After a PCR run the sample plate sticks in its heated block. Six sprung pins under the plate's rim push it free, and this is one of them. Heights are from the top face of the heat sink below.

- Spring: 5.5 mm outside, 4.1 mm bore, 13 mm free, 3.8 N/mm. It stands in a well 6.2 mm across and 7 mm deep.
- A cover plate lies from 6.7 to 8.5 mm up, with a 4.2 mm hole over the well. It must keep the pin captive.
- The plate's rim rests 14.5 mm up when free and 12.0 mm up when pressed home.
- Pressed home, the six must push with at least 75 N together.
- The block's edge, at up to 100 °C, is 4 mm from the pin's axis.
- Splashes of sample and 70% ethanol.
- 2400 a year, six in each instrument.

Each pin owes 75 / 6 = 12.5 N with the plate home. The spring's length then decides it, and the collar's underside sets that length. I put it 4.5 mm above the sink when raised, so the spring is 11.5 mm long, and 9.0 mm with the plate down. That is 4 mm x 3.8 = 15.2 N, or 91 N for six.

The collar is 2.2 mm high and stops under the cover plate. At 6.5 mm it covers the spring's end, cannot pass the 4.2 mm hole, and stays 0.75 mm from the hot block.

Above it a 4 mm stem reaches the rim at 14.5 mm. Below it a 3.6 mm pin runs down inside the spring and helps keep the lifter upright, since the cover guides it over only 1.8 mm. With the plate home this pin is still 0.3 mm off the well's floor, so the spring carries the load.

PEEK stands the heat and ethanol and slides dry. Every section is round, so it is turned from bar.

The part in OpenSCAD (millimetres):

```openscad
// Lifter, stem up. z = 0 is the collar's underside, 4.5 mm above the heat sink's top face when raised.
// SINK_Z (that top face) and LIFTER_Z (the raised collar's underside) are heights above the table the instrument stands on.

$fn = 96;

SINK_Z = 137;
LIFTER_Z = 141.5;
LIFTER_WELL = 7;
LIFTER_TRAVEL = 2.8;
SPRING_FITTED = LIFTER_Z - SINK_Z + LIFTER_WELL;  // fitted length of the lifter spring

LIFTER = [[3.6, LIFTER_TRAVEL - SPRING_FITTED, 0], [6.5, 0, 2.2], [4, 2.2, 10]];  // diameter, from, to
CHAMFER = 0.5;  // on the bottom and top rims

module lifter() {
    tail = LIFTER[0];
    collar = LIFTER[1];
    stem = LIFTER[2];

    rotate_extrude()
        polygon([
            [0, tail[1]],
            [tail[0] / 2 - CHAMFER, tail[1]],
            [tail[0] / 2, tail[1] + CHAMFER],
            [tail[0] / 2, collar[1]],
            [collar[0] / 2, collar[1]],
            [collar[0] / 2, collar[2]],
            [stem[0] / 2, collar[2]],
            [stem[0] / 2, stem[2] - CHAMFER],
            [stem[0] / 2 - CHAMFER, stem[2]],
            [0, stem[2]]
        ]);
}

lifter();
```
